Two gears of a servo spin on one upright pin. The pin's foot must be held fast in an aluminium deck, and this part makes the joint between them.

- Deck: a blind seat 4.0 mm across and 1.85 mm deep, with a 0.2 mm chamfer at its mouth. Z = 0 is its floor.
- Pin: hardened, 2.0 mm, standing on the seat's floor. It is pressed in from above after this part is in place, and must neither turn nor lean.
- Side load on the pin at this end: up to about 280 N when the servo stalls.
- The lower gear's steel face turns at Z 2.05 and must not rub on the deck.
- Grease; 2,000 a year.

Pressed straight into aluminium, the pin would bear on 2 x 1.85 mm: 280 N gives 76 MPa, and rocking at every stall adds to it. A steel bush spreads the load over 4 mm and halves that. It also gives the pin a stiffer grip.

It is turned from heat-treated 42CrMo4 bar and needs no hardening afterwards, since nothing runs in its bore. The outside is 4.025 mm, a press of 0.025 mm in the seat. The bore is fine-bored to 1.985 mm, 0.015 mm under the pin. Pressing the bush into its seat closes the bore by about another 0.005 mm, so the pin goes in about 0.02 mm tight.

At 2.0 mm long the bush stands 0.15 mm out of the deck. The gear therefore runs against a small steel ring, with 0.05 mm of float, and clears the aluminium. Chamfers of 0.2 mm lead the bush into its seat and the pin into the bush.

The part in FreeCAD (millimetres):

```python
"""Deck bush."""

import FreeCAD as App
import Part
from FreeCAD import Vector

SMALL_LEAD_IN = 0.2
AXLE_D = 2
PIN_PRESS = 0.015
CENTRE_BUSH_D = 4
BUSH_L = 2
BUSH_PRESS = 0.025


def section(points):
    """A half section in the XZ plane, from (diameter, z) corners."""
    corners = [Vector(d / 2, 0, z) for d, z in points]
    return Part.Face(Part.makePolygon(corners + corners[:1]))


def bush(seat_d, bore, length):
    """It goes into its seat by the end at z = 0; the axle enters at the other."""
    d, c = seat_d + BUSH_PRESS, SMALL_LEAD_IN
    profile = section([(bore, 0), (d - 2 * c, 0), (d, c), (d, length), (bore + 2 * c, length), (bore, length - c)])
    return profile.revolve(Vector(0, 0, 0), Vector(0, 0, 1), 360)


DECK_BUSH = (CENTRE_BUSH_D, AXLE_D - PIN_PRESS, BUSH_L)

result = bush(*DECK_BUSH)
Part.show(result)
```
